A screw conveyor's trough needs support at its bolted joints. The foot carries up to 3 kN from the joint to a concrete floor and is held there by M12 anchors, which are drilled on site.

Take the screw's axis, 300 mm above the floor, and the rear face of the joint's flange as datums. The foot lies against that rear face. It shares the five M10 bolts of the joint, on a 195 mm radius below the axis, 30 degrees apart and symmetrical about the vertical. The trough comes out of the same face with an outside radius of 175.5 mm and a fillet weld round it. In front of the datum face the joint is up to 18 mm thick, and its lowest edge is 75 mm above the floor. Where the joint is between two troughs, the next one goes on forward from it with the same outside radius.

The hall is dry and dusty. 240 are needed a year.

One piece of 6 mm S235, laser-cut and folded once, reaches from the bolts to the floor without welding.

The upright is 380 mm wide and 225 high. Its top is cut out to a 180 mm radius, 4.5 mm clear of the trough, so that the plate lies flat on the flange and doesn't ride on the weld. The five 11 mm holes keep 9.5 mm of plate to that edge.

The sole is folded forward under the joint, 70 mm long, with an 8 mm inside bend radius. Its two 14 mm anchor holes are 280 mm apart and 46 mm from the upright's rear face. The joint ends at most 24 mm from that face, so each anchor's centre stands at least 22 mm clear of it, with room for its nut and washer. Where a next trough goes on over the sole, it leaves only 188 mm above the holes' centres, too little for a hammer drill: mark the floor through the holes, lift the conveyor aside, and drill and set the anchors before it comes back. The sole's front corners are cut off by 20 mm.

The model, in CadQuery:

```python
"""Foot. A saddle on the lower flange bolts, with a sole folded forward under the joint.

The origin is on the screw's axis, in the upright's rear face, 6 mm behind the flange's rear face. Y is up and Z forward.
"""

from math import cos, radians, sin
import cadquery as cq

SHEET = 3
PLATE = 6
CORNER_R = 3
CLEARANCE_HOLE = {4: 4.5, 5: 5.5, 8: 9, 10: 11, 12: 14, 14: 16, 20: 22}
AXIS_Z = 300
SCREW_D = 315
SCREW_CLEARANCE = 15
TROUGH_R = SCREW_D / 2 + SCREW_CLEARANCE
TROUGH_OUT_R = TROUGH_R + SHEET
JOINT_R = 195
JOINT_STEP = 30
BOTTOM_HOLES = [(JOINT_R * cos(radians(a)), -JOINT_R * sin(radians(a))) for a in range(JOINT_STEP, 180, JOINT_STEP)]
FOOT_W, FOOT_H = 380, 225
FOOT_SADDLE_R = TROUGH_OUT_R + 4.5  # clears the flange's weld
FOOT_BEND_R = 8
SOLE_L, SOLE_CORNER = 70, 20
ANCHOR_SPAN, ANCHOR_AT = 280, 46

floor, top = -AXIS_Z, FOOT_H - AXIS_Z
foot = (
    cq.Workplane("YZ")
    .moveTo(top, 0)
    .lineTo(floor + PLATE + FOOT_BEND_R, 0)
    .tangentArcPoint((floor, PLATE + FOOT_BEND_R), relative=False)
    .lineTo(floor, SOLE_L)
    .lineTo(floor + PLATE, SOLE_L)
    .lineTo(floor + PLATE, PLATE + FOOT_BEND_R)
    .tangentArcPoint((floor + PLATE + FOOT_BEND_R, PLATE), relative=False)
    .lineTo(top, PLATE)
    .close()
    .extrude(FOOT_W / 2, both=True)
)
foot = foot.edges("|Y and >Z").chamfer(SOLE_CORNER)
foot = foot.edges("|Z and >Y").fillet(CORNER_R)

saddle = cq.Workplane("XY").circle(FOOT_SADDLE_R).extrude(PLATE)
bolts = cq.Workplane("XY").pushPoints(BOTTOM_HOLES).circle(CLEARANCE_HOLE[10] / 2).extrude(PLATE)
anchors = (  # for M12 anchors
    cq.Workplane("XZ", origin=(0, floor, 0))
    .pushPoints([(-ANCHOR_SPAN / 2, ANCHOR_AT), (ANCHOR_SPAN / 2, ANCHOR_AT)])
    .circle(CLEARANCE_HOLE[12] / 2)
    .extrude(-PLATE)
)

result = foot.cut(saddle).cut(bolts).cut(anchors)
```
